- Carries the disposable tip of an air-displacement pipette and houses its seals. All heights run up from the tip end, in mm.
- Tip seat: 3.1 across at 0, widening 0.07 per mm to height 8; 15 N pushes a tip on.
- Around it slides an ejector sleeve, bore 3.8 at 6 and 6.1 at 91, then opening to 13.2 at 96.5.
- Handle: M12 × 1, shoulder at 119, free depth to 125.8.
- Inside: a 1.64 piston reaches down to 74.5. A 4.8 mm spring stands at 95. A 5 mm tube moves through a 5 × 1.5 O-ring between 103.5 and 105.4. A screwed M9 × 0.75 plug closes that ring from 105.4 to 112.
- A service spanner must be able to turn it.
- Steam at 121 °C, splashes of reagent.
- 100,000 a year.

Steam and splashes point to PVDF, and one injection moulding avoids a joint in the air path.

The channel should be narrow to hold little air, but its core must survive moulding. It grows from 1 mm at the tip to 3.8 mm at height 95, and the core's thin end needs support in the cavity. The wall stays near 1 mm at both ends of the slim part, inside the sleeve.

The O-ring gland is 7.46 mm across. Round a 5 mm tube that leaves 1.23 mm for a 1.5 mm cord, an 18% squeeze. The gland is open at the top, so its core pulls straight out, and the screwed plug becomes its upper wall.

Above the plug the bore opens to 9.1 mm and more, so the plug and its driver pass freely. Four ribs, 1.2 mm thick, give the spanner a hold. A shoulder 13 mm across seats on the handle.

CAD program (build123d, mm):

```python
"""Tip cone. It lies along X: the brief's heights run toward +X from the tip end at X = 0."""

import functools
from build123d import *

BOSS_X = 119
LOWER_WALL_X = 125.8
CONE_THREAD = 12
TIP_D, TIP_TAPER, TIP_LENGTH = 3.1, 0.07, 8
CONE_TOP = LOWER_WALL_X - 0.4
CHAMBER_X = 95
GLAND_X = 103.5
SUPPORT_X = 105.4
AIR_CHANNEL = [(0, 0.5), (40, 0.93), (90, 1.85), (CHAMBER_X, 1.9)]  # wide enough for a stiff core
TUBE_D = 5
SUPPORT_THREAD = 9
SUPPORT_LENGTH = 6.6
LARGE_CORD = 1.5
SQUEEZE = 0.18


def outline(*corners):
    """A flat outline through corners (u, v), or (u, v, radius) where they are rounded."""
    with BuildSketch() as flat:
        Polygon(*[c[:2] for c in corners], align=None)
        for u, v, radius in [c for c in corners if len(c) == 3]:
            fillet(flat.vertices().sort_by_distance((u, v))[0], radius)
    return flat.sketch


def turned(*corners, mode=Mode.ADD):
    """Revolves an outline of (x, radius) about X."""
    return revolve(outline(*corners), Axis.X, mode=mode)


@functools.cache
def make_tip_cone():
    gland, thread = TUBE_D / 2 + LARGE_CORD * (1 - SQUEEZE), CONE_THREAD / 2
    socket, socket_top = SUPPORT_THREAD / 2, SUPPORT_X + SUPPORT_LENGTH
    with BuildPart() as cone:
        turned((0, 0), (0, TIP_D / 2, 0.2), (TIP_LENGTH, (TIP_D + TIP_TAPER * TIP_LENGTH) / 2), (91.3, 2.8), (94, 3.8), (101, 4.3), (103.5, 6.3),
               (BOSS_X, 6.5), (BOSS_X, thread), (CONE_TOP - 0.5, thread), (CONE_TOP, thread - 0.5), (CONE_TOP, 0))
        for angle in range(0, 360, 90):  # ribs for the service spanner
            extrude(Rot(X=angle) * outline((94.5, 3), (94.5, 3.8), (98.5, 6.1), (103.5, 6.2), (103.5, 3)), 0.6, both=True)
        # air channel, the spring's chamber, the O-ring's gland and the screwed plug's thread
        turned((0, 0), *AIR_CHANNEL, (CHAMBER_X, 2.6), (GLAND_X, 2.7), (GLAND_X, gland), (SUPPORT_X, gland),
               (SUPPORT_X, socket), (socket_top, socket), (socket_top, socket + 0.05), (CONE_TOP, socket + 0.19), (CONE_TOP, 0), mode=Mode.SUBTRACT)
    return cone.part


result = make_tip_cone()
```
